We need the corner rafter of a hipped roof, sloping at 19°. The roof falls away at 18° to each side of it.

Distances run down the hip from the roof's apex; heights are square to the hip line, where the undersides of the roof bars meet.

- Post saddle: cheeks 34 apart, M6 bolts at 2,007 ± 16, height -23.
- Ring bracket underneath, its top at height -35.6: M6 at 906 and 959.
- Upright for an upper roof: cheeks 34 apart, M6 at 795 ± 8, height +10. It brings 0.55 kN down.
- Cover strip on top, its underside at height +22.6: M6 at 1,116 and 2,042.
- End cap: one 5.5 x 19 tapping screw at 2,272, height -6.
- Steel panels, undersides 1.5 above the bars', end 18 to each side. Mitred bars end 26 to each side and need a rest.

Thrust along the hip is 3.2 kN. Some rain gets under the cover strip. 20,000 a year.

So many neighbours at fixed heights and angles call for an extrusion. Aluminium 6063-T6 gives them all in one section, which is then sawn to 1,507 mm, drilled and powder-coated.

The core is a box 32 wide and 57 high with 1.5 mm walls. It fits between the 34 mm cheeks with room for the nuts' 0.6 mm heads. Counting the box alone, thrust gives about 3,200/231 = 14 MPa at the nut holes. The upright stands up to 155 mm inside the ring bracket's bolts, so it adds 550 x 155/3,400 = 25 MPa in bending.

Wings fall at 18° and reach 37 mm out, so the mitred bars' ends lie on them. A rib on each wing, 1.5 high, carries the panels' edges and makes a gutter for water that gets under the cover.

Bolts in the two cheeks reach the middle of the box, so each pair is staggered along the hip. An open port in the section takes the end cap's screw.

CAD program (CadQuery, mm):

```python
"""Lower hip. Its origin is on the hip line at the eave end, 2,272 down from the apex; y runs up the hip, and z is the height."""

from math import atan, cos, degrees, pi, radians, sin, sqrt, tan
import cadquery as cq

OUT = 1394  # outer faces of the posts
PITCH = 26
COS, TAN = (f(radians(PITCH)) for f in (cos, tan))
HIP_PITCH = degrees(atan(TAN / sqrt(2)))
BACKING = degrees(atan(sin(radians(HIP_PITCH))))  # fall of the roof to each side of a hip
MITRE = degrees(atan(COS))  # between hip and roof bar
COS_M, TAN_M = (f(radians(MITRE)) for f in (cos, tan))
RING = 700
LOWER = dict(eave=1720, rail=RING, hip_head=765, cap_head=886, seat=1.5)
NUT_HOLE = 9.1
PORT = 4.3
POST = 115
POST_MID = OUT - POST / 2
SADDLE_BOLT = 16
SADDLE_BOLT_Z = -23
WALL = 1.5
HIP_W, HIP_UP, HIP_DOWN, HIP_WING, HIP_RIB, HIP_PORT_Z = 32, 22, 35, 37, 24, -6
CORNER_HIP_BOLTS = (-18, 35)
CAP_BOLT = 230
NOSE = 45
UPRIGHT_OUT = 755
UPRIGHT_BOLT = 8
UPRIGHT_BOLT_Z = 10


def hip_down(out, lift):
    """How far down a hip that point lies which is so far out along the diagonal and so far above the hip line."""
    return (out - lift * sin(radians(HIP_PITCH))) / cos(radians(HIP_PITCH))


def hip_foot(roof):
    return roof["eave"] / COS_M - NOSE * TAN_M


def by_hip(off, lift):
    """In a hip's section, the point so far down the roof beside it and so far above the bars' undersides."""
    b = radians(BACKING)
    return off * cos(b) + lift * sin(b), lift * cos(b) - off * sin(b)


def mirrored(points):
    return [*[(-x, y) for x, y in points[::-1]], *points]


def screw_port(length):
    """The bore for a tapping screw, open downward."""
    r = PORT / 2
    x, y = r * sin(pi / 6), -r * cos(pi / 6)
    return (
        cq.Workplane("XZ", origin=(0, 0, HIP_PORT_Z))
        .moveTo(-x, y)
        .threePointArc((0, r), (x, y))
        .lineTo(PORT * tan(pi / 6), -PORT)
        .lineTo(-PORT * tan(pi / 6), -PORT)
        .close()
        .extrude(-length)
    )


def hip_bar(roof, length):
    """A rib on each wing carries the panels' edges, and keeps what is blown under the cap in a gutter."""
    middle = (0, 0, (HIP_UP - HIP_DOWN) / 2)
    tube = (
        cq.Workplane("XZ", origin=middle)
        .rect(HIP_W, HIP_UP + HIP_DOWN)
        .extrude(-length)
        .edges("|Y")
        .fillet(2)
    )
    hollow = (
        cq.Workplane("XZ", origin=middle)
        .rect(HIP_W - 2 * WALL, HIP_UP + HIP_DOWN - 2 * WALL)
        .extrude(-length)
        .edges("|Y")
        .fillet(0.5)
    )
    seat = roof["seat"]
    wing = [(WALL, 0), (HIP_RIB, 0), (HIP_RIB, seat), (HIP_RIB + WALL, seat), (HIP_RIB + WALL, 0), (HIP_WING, 0), (HIP_WING, -WALL), (WALL, -WALL)]
    wings = cq.Workplane("XZ").polyline(mirrored([by_hip(*p) for p in wing])).close().extrude(-length)

    # a web across the tube, with the screw port's wall hanging from it
    web_z = (PORT + WALL) / 2
    web = cq.Workplane("XZ", origin=(0, 0, HIP_PORT_Z + web_z)).rect(HIP_W - WALL, WALL).extrude(-length)
    r = PORT / 2 + WALL
    x = sqrt(r**2 - web_z**2)
    port_wall = (
        cq.Workplane("XZ", origin=(0, 0, HIP_PORT_Z))
        .moveTo(-x, web_z)
        .threePointArc((0, -r), (x, web_z))
        .close()
        .extrude(-length)
    )
    return tube.union(wings).cut(hollow).union(web.union(port_wall).cut(screw_port(length)))


roof = LOWER
foot = hip_foot(roof)

rafter = hip_bar(roof, foot - roof["hip_head"])

# Two nuts each: for the cap, the ring corner, the upright, and the saddle
cap_nuts = [(0, CAP_BOLT), (0, foot - roof["cap_head"] - CAP_BOLT)]
rafter = rafter.cut(
    cq.Workplane("XY", origin=(0, 0, HIP_UP)).pushPoints(cap_nuts).circle(NUT_HOLE / 2).extrude(-2 * WALL)
)

ring_nuts = [(0, foot - roof["rail"] / COS_M + y) for y in CORNER_HIP_BOLTS]
rafter = rafter.cut(
    cq.Workplane("XY", origin=(0, 0, -HIP_DOWN)).pushPoints(ring_nuts).circle(NUT_HOLE / 2).extrude(2 * WALL)
)

upright_y = foot - hip_down(UPRIGHT_OUT, UPRIGHT_BOLT_Z)
saddle_y = foot - hip_down(POST_MID * sqrt(2), SADDLE_BOLT_Z)
for h in (1, -1):  # one in each side of the hip
    cheek_nuts = [(upright_y + h * UPRIGHT_BOLT, UPRIGHT_BOLT_Z), (saddle_y + h * SADDLE_BOLT, SADDLE_BOLT_Z)]
    rafter = rafter.cut(
        cq.Workplane("YZ", origin=(h * HIP_W / 2, 0, 0))
        .pushPoints(cheek_nuts)
        .circle(NUT_HOLE / 2)
        .extrude(-h * 2 * WALL)
    )

result = rafter
```
